Soft edge for one end of a driverless warehouse robot. It must press a flat switch when the robot touches something, and give way before hard parts hit. Datum: the robot's centre and the ground.

- It is fixed to a plastic skirt that leans out 1 degree towards the ground. At 36 mm height the skirt's end lies 502 mm from the centre, bowed to a 2.5 m radius, and its sides at 378 mm, with round corners between.
- Ribbon switch on the skirt: 14 mm high, 2 mm thick, centred at 36 mm height. It runs round both corners and ends 407 mm from the centre.
- An emergency button sticks out to 506 mm, 137 mm to one side of the middle and at 88 mm height. A flat wall must not reach it.
- Room in height: 20 to 60 mm.
- Sides: no wider than 400 mm from the centre.
- 600 a year.

The part needs to be soft inside and tough outside, in one long curved piece. Self-skinning polyurethane foam gives both in one shot, from a simple two-part mould.

At the end it is 20 mm thick, so its face lies at 522 mm, 16 mm ahead of the button. But the face is bowed, and at the button it has fallen back by 4 mm. A flat wall met 3 degrees askew touches there first and has 12 mm to go. The foam gives about 5 mm in 12, so just over 8 mm here, and the skirt behind it yields by another 1.4 mm before it rests on the edge of the steel floor. The wall stops 2 mm short of the button. An end 12 mm thick would stop a wall that is met squarely, but the askew one would have only 4 mm to go and reach the button. At 16 mm, foam and skirt together would use up all of the 8 mm there. Along the sides 6 mm is enough, which keeps the robot narrow.

It stands from 20 to 52 mm height and ends where the corners run out into the sides, 402 mm from the centre, so that it covers the whole switch. The switch lies in a recess 2.2 mm deep. This is open at the bottom, so the mould's core can draw straight out. The back follows the skirt's 1 degree lean, which serves as draft. The upper and lower outer edges are rounded to 4 mm so that they don't catch and tear. The upright outer edges at its two ends would stand 6 mm proud of the skirt if they were left square, and catch in the same way, so they are rounded to 4 mm too.

The part in build123d (millimetres):

```python
"""Bumper."""

import functools
import math
from build123d import *

HALF_W = 376
HALF_L = 500
CLEARANCE = 20
CROWN_R, CORNER_R = 2500, 95                 # the bowed ends and the corners, in plan
KNEE_Z = 215
DRAFT = 1
SKIRT_INSET = 1
BUMPER_TOP, BUMPER_T, BUMPER_END_T, BUMPER_END_Y, BUMPER_R = 52, 20, 6, -402, 4      # at the stop button its bowed face stands 12 ahead; its foam gives 8 and the skirt 1.4
BUMPER_END_X = 382.5                         # just inside its outer face at the two ends, so that the cut rounds the upright edges
RIBBON_Z, RIBBON_H, RIBBON_T, RIBBON_END_Y = 36, 14, 2, BUMPER_END_Y - 5      # the switch runs round both corners
CUT = Mode.SUBTRACT


def plan(half_w, half_l, crown_r, corner_r):
    """The body from above: straight sides, bowed ends, round corners."""
    end_y = half_l - crown_r + math.sqrt(crown_r ** 2 - half_w ** 2)
    with BuildSketch() as shape:
        with BuildLine():
            ThreePointArc((-half_w, -end_y), (0, -half_l), (half_w, -end_y))
            Line((half_w, -end_y), (half_w, end_y))
            ThreePointArc((half_w, end_y), (0, half_l), (-half_w, end_y))
            Line((-half_w, end_y), (-half_w, -end_y))
        make_face()
        fillet(shape.vertices(), corner_r)
    return shape.sketch


def outline(inset, z=KNEE_Z, side=0):
    """The plan at height z, drawn in by inset, and at the sides by a little more."""
    inset += (z - KNEE_Z) * math.tan(math.radians(DRAFT))
    return plan(HALF_W - inset - side, HALF_L - inset, CROWN_R - inset, CORNER_R - inset)


@functools.cache
def tub(inset, z0, z1, side=0):
    with BuildPart() as body:
        loft([Pos(0, 0, z) * outline(inset, z, side) for z in (z0, z1)], ruled=True)
    return body.part


@functools.cache
def ribbon_room(play, z0=RIBBON_Z - RIBBON_H / 2):
    with BuildPart() as room:
        add(tub(SKIRT_INSET - RIBBON_T - play, z0, RIBBON_Z + RIBBON_H / 2 + play))
        split(bisect_by=Plane.XZ.offset(-RIBBON_END_Y - 5 * play))
    return room.part


with BuildPart() as bumper:
    with BuildSketch(Plane.XY.offset(CLEARANCE)):
        add(outline(SKIRT_INSET - BUMPER_T, RIBBON_Z, BUMPER_T - BUMPER_END_T))
    extrude(amount=BUMPER_TOP - CLEARANCE)
    fillet(bumper.edges().filter_by(Plane.XY), BUMPER_R)
    with BuildSketch():      # cuts it off at the sides, and rounds the upright edges there
        with Locations((0, BUMPER_END_Y)):
            RectangleRounded(2 * BUMPER_END_X, 200, BUMPER_R, align=(Align.CENTER, Align.MAX))
    extrude(amount=2 * BUMPER_TOP, mode=Mode.INTERSECT)
    add(ribbon_room(0.2, CLEARANCE - 1), mode=CUT)
    add(tub(SKIRT_INSET, 0, KNEE_Z), mode=CUT)

result = bumper.part
```
